The floor of a therapy trainer's rear housing carries the electrics and both rear feet. 600 a year.

Datum: floor under the leg crank; x right, y rearward, z up.
- Frame rests on it at z 10; M6 threads at x 0, y 165 and 350. Frame plates at x ±25 to 28 leave 35 mm of height at the front and rear edges.
- Two plastic hoods enclose it: inner faces at y 136 and 374, x ±219, leaning in 3°. M4 screws at z 23: front x ±112, sides y 200, rear x ±178, plus a cord strap at x 0. Hood edges step inward by 2.5 mm at x ±30 to 46; vents above x ±40 let drips in.
- Feet: M6 studs, x ±188, y 348, seat z 8, 190 N each.
- M3 fixings: 100 × 60 about (-112, 204); 126 × 94 about (-116, 310).
- M4 fixings: 35 × 37 about (120, 205).
- Mains inlet: 47 × 27, left side, y 322, z 34.
- No gap may admit a 12 mm finger.

One tray can be floor, foot beam and hood frame at once, so I fold it from 2 mm S235, laser-cut and powder-coated. All four rims lean 3° to follow the hoods.

The feet stand 160 mm outside the frame plates, so each bends the pan with 190 × 0.16 = 30 N m. The rear rim, up to z 32, is the beam for this. With 60 mm of floor counted in, the stress is about 95 MPa. That rim must not be notched, so it stands 4 mm clear of the hood's wall and passes behind the stepped edges. The front rim carries no feet and is simply notched there.

The side rims rise to 56 mm, because the inlet's opening reaches z 47.5. Ahead of y 180 they drop to 32. Front and rear rims stay under the frame's 35 mm.

Six 5 mm drain holes lie at x ±36, near the vents. The rim and foot holes are sized for self-clinching nuts and standoffs, since 2 mm is too thin to tap well.

CAD program (OpenSCAD, mm):

```openscad
// Base pan.

$fn = 96;

SIDES = [1, -1];  // right, left
COVER_WALL = 3;
CLEAR_3 = 3.4;  // clearance holes, ISO 273 medium
CLEAR_6 = 6.6;
CLINCH_4 = 5.4;  // holes for self-clinching nuts
CLINCH_6 = 8.7;
PAN_Z = 8;
PAN_T = 2;
BLOCK_YS = [165, 350];
HOOD_DRAFT = 3;
HOOD_Z = 12;
HOOD_FRONT = 133;
HOOD_REAR = 377;
HOOD_END = 222;
HOOD_SCREW_X = 178;
HOOD_FRONT_SCREW_X = 112;
HOOD_SCREW_Y = 200;
HOOD_SCREW_Z = 23;
// no corner lets a 12 mm finger in
PAN_HALF = 208;
PAN_RIM = 32;
PAN_END_YS = [148, 361];
PAN_END_RIM = 56;
PAN_STEP_Y = 180;
// what drips in at the vents runs out here
PAN_NOTCH_XS = [30, 46];
DRAIN_D = 5;
DRAIN_X = 36;
DRAIN_YS = [190, 250, 310];
RIM_STANDOFF = [4, 7.1, 6];  // self-clinching, for a hood's rear screw: thread, barrel and length
RIM_SET_BACK = RIM_STANDOFF[2] - PAN_T;  // the rear rim is the beam from foot to foot, so it runs unbroken behind the hoods' stepped edges
INLET_Y = 322;  // IEC 60320 C18 power entry module
INLET_Z = 34;
INLET_CUT = [47, 27];
REAR_FOOT_AT = [188, 348];
SUPPLY_AT = [-112, 204];
SUPPLY_PITCH = [100, 60];
BOARD_AT = [-116, 310];
BOARD_PITCH = [126, 94];
RESISTOR_AT = [120, 205];
RESISTOR_PITCH = [35, 37];

BEND = 1.5 * PAN_T;  // radius at the middle of the sheet
BEND_STEPS = 24;
EPS = 0.1;

function grid(centre, pitch) =
    [for (i = SIDES, j = SIDES) [centre.x + i * pitch.x / 2, centre.y + j * pitch.y / 2]];

function hood_lean(z) = (z - HOOD_Z) * tan(HOOD_DRAFT);

// A place on the wall of a hood that faces that way [x, y], so deep under its skin.
module on_hood(facing, along, z, depth = 0) {
    origin = facing.x != 0
        ? [facing.x * (HOOD_END - hood_lean(z)), along, z]
        : [along, (facing.y > 0 ? HOOD_REAR : HOOD_FRONT) - facing.y * hood_lean(z), z];
    translate(origin)
        rotate([90 - HOOD_DRAFT, 0, atan2(facing.y, facing.x) + 90])
            translate([0, 0, -depth])
                children();
}

HOOD_SCREWS = [for (s = SIDES) each [[[0, -1], s * HOOD_FRONT_SCREW_X], [[s, 0], HOOD_SCREW_Y]]];
PAN_HOLES = [
    [[for (y = BLOCK_YS) [0, y]], CLEAR_6],
    [[for (s = SIDES) [s * REAR_FOOT_AT.x, REAR_FOOT_AT.y]], CLINCH_6],
    [grid(SUPPLY_AT, SUPPLY_PITCH), CLEAR_3],
    [grid(BOARD_AT, BOARD_PITCH), 4.2],
    [grid(RESISTOR_AT, RESISTOR_PITCH), CLINCH_4],
    [[for (s = SIDES, y = DRAIN_YS) [s * DRAIN_X, y]], DRAIN_D]
];

inset = (COVER_WALL + PAN_T / 2) / cos(HOOD_DRAFT);
middle = PAN_Z + PAN_T / 2;
rear = HOOD_REAR - RIM_SET_BACK / cos(HOOD_DRAFT);

// The section of a sheet with both rims bent up, between hood walls at a and b.
module channel(a, b, rim) {
    outward = 180 - HOOD_DRAFT;
    normal = [cos(outward), sin(outward)];
    top = [a + inset + hood_lean(rim), rim];
    centre = [a + inset + hood_lean(middle) + BEND * tan((90 + HOOD_DRAFT) / 2), middle + BEND];
    turns = [for (k = [0 : BEND_STEPS]) outward + (270 - outward) * k / BEND_STEPS];
    half = concat(
        [for (k = [BEND_STEPS : -1 : 0]) centre + (BEND - PAN_T / 2) * [cos(turns[k]), sin(turns[k])]],
        [top - normal * PAN_T / 2, top + normal * PAN_T / 2],
        [for (t = turns) centre + (BEND + PAN_T / 2) * [cos(t), sin(t)]]
    );
    polygon(concat(half, [for (k = [len(half) - 1 : -1 : 0]) [a + b - half[k].x, half[k].y]]));
}

// A hole down through the sheet, from its upper face.
module sheet_hole(diameter) {
    translate([0, 0, -PAN_T - EPS])
        cylinder(d = diameter, h = PAN_T + 2 * EPS);
}

difference() {
    union() {
        rotate([90, 0, 90])
            linear_extrude(2 * PAN_HALF, center = true)
                channel(HOOD_FRONT, rear, PAN_RIM);
        translate([0, PAN_END_YS[1], 0])
            rotate([90, 0, 0])
                linear_extrude(PAN_END_YS[1] - PAN_END_YS[0])
                    channel(-HOOD_END, HOOD_END, PAN_END_RIM);
    }

    for (holes = PAN_HOLES, p = holes[0])
        translate([p.x, p.y, PAN_Z + PAN_T])
            sheet_hole(holes[1]);

    // rim nuts, the cord strap's among them
    for (screw = HOOD_SCREWS)
        on_hood(screw[0], screw[1], HOOD_SCREW_Z, COVER_WALL)
            sheet_hole(CLINCH_4);
    on_hood([0, 1], 0, HOOD_SCREW_Z, COVER_WALL + RIM_SET_BACK)
        sheet_hole(CLINCH_4);

    // rim standoffs
    for (s = SIDES)
        on_hood([0, 1], s * HOOD_SCREW_X, HOOD_SCREW_Z, COVER_WALL + RIM_SET_BACK)
            sheet_hole(RIM_STANDOFF[1]);

    on_hood([-1, 0], INLET_Y, INLET_Z, COVER_WALL)
        cube([INLET_CUT.x, INLET_CUT.y, 10], center = true);

    // the hoods are low in front
    translate([-HOOD_END, 0, PAN_RIM])
        cube([2 * HOOD_END, PAN_STEP_Y, PAN_END_RIM]);

    // room for the hoods' stepped edges
    for (s = SIDES)
        translate([s * (PAN_NOTCH_XS[0] + PAN_NOTCH_XS[1]) / 2, HOOD_FRONT, 0])
            cube([PAN_NOTCH_XS[1] - PAN_NOTCH_XS[0], 20, 2 * PAN_END_RIM], center = true);
}
```
